- Job: set the tilt of one fork prong on a glass-handling robot, between the prong's root and the seat it is screwed to.
- Seat: a flat pocket 82.1 mm wide, open at the front and at least 144 mm long, with back corners of R8.5. The root above or below it is 82 mm wide. The joint leaves 1 mm between the two faces.
- Datum: middle of the pocket's back wall. Two kinds of seat occur. One has four M6 screws, 26 mm either side of the centre line, at 71 and 121 mm forward. The other has four M8 screws, 22 mm either side, at 26 and 116 mm forward.
- Correction: up to 4 mm in height at the prong's tip, 1,330 to 1,450 mm forward, set after measuring each fork.
- Load: 50 N down and 32 N m of droop about the seat's front edge, through faces that the screws clamp.
- Environment: 1e-4 Pa, 0 to 80 °C, near clean glass.
- Quantity: 160 a year.

The correction differs from fork to fork, so the piece starts as a flat blank and is ground to a wedge once the fork has been measured. Loose strips at one end would also tilt the prong, but the screws would then bend the root over a gap. A full-face wedge keeps them clamping on metal.

The blank is 1 mm stainless sheet, laser-cut. Grade 430 is magnetic, so a grinder's magnetic chuck holds it, and it can stay bare in vacuum. The largest angle is needed where the root lies on its seat and the tip must rise: the wedge is then thinned at the back, and the root turns about its front end, 1,330 - 143 = 1,187 mm from the tip. That makes 4 / 1,187 = 3.4 mrad, which takes 0.48 mm off the back end and leaves 0.52 mm.

It measures 80 x 142 mm, which leaves about 1 mm to the pocket's side walls. Back corners of R10 clear the pocket's R8.5.

Two slots of 13 x 110 mm, 24 mm either side of the centre line, pass both the M6 and the M8 pattern, so one blank serves every seat. About three quarters of the face remains to carry the clamping.

The model, in CadQuery:

```python
"""Root shim. Lies between a root and its seat, its back edge on Y = 0, which is 1 mm in front of the pocket's back wall; forward is -Y.
It is ground to the wedge that sets the prong's tilt, so that the root's screws
are tightened on a full face"""

import cadquery as cq


def grid(xs, ys):
    return [(x, y) for x in xs for y in ys]


def both(size):
    return (-size, size)


SHIM_T = 1  # before it is ground to measure
ROOT_W = 82
ROOT_SHIM_L, ROOT_SHIM_SLOT, ROOT_SHIM_SLOTS = 142, (110, 13), grid(both(24), [-71])


slots = (
    cq.Workplane("XY")
    .pushPoints(ROOT_SHIM_SLOTS)
    .slot2D(*ROOT_SHIM_SLOT, angle=90)
    .extrude(SHIM_T)
)

shim = (
    cq.Workplane("XY", origin=(0, -ROOT_SHIM_L, 0))
    .box(ROOT_W - 2, ROOT_SHIM_L, SHIM_T, centered=(True, False, False))
    .edges("|Z and >Y")
    .fillet(10)
    .cut(slots)
)

result = shim
```
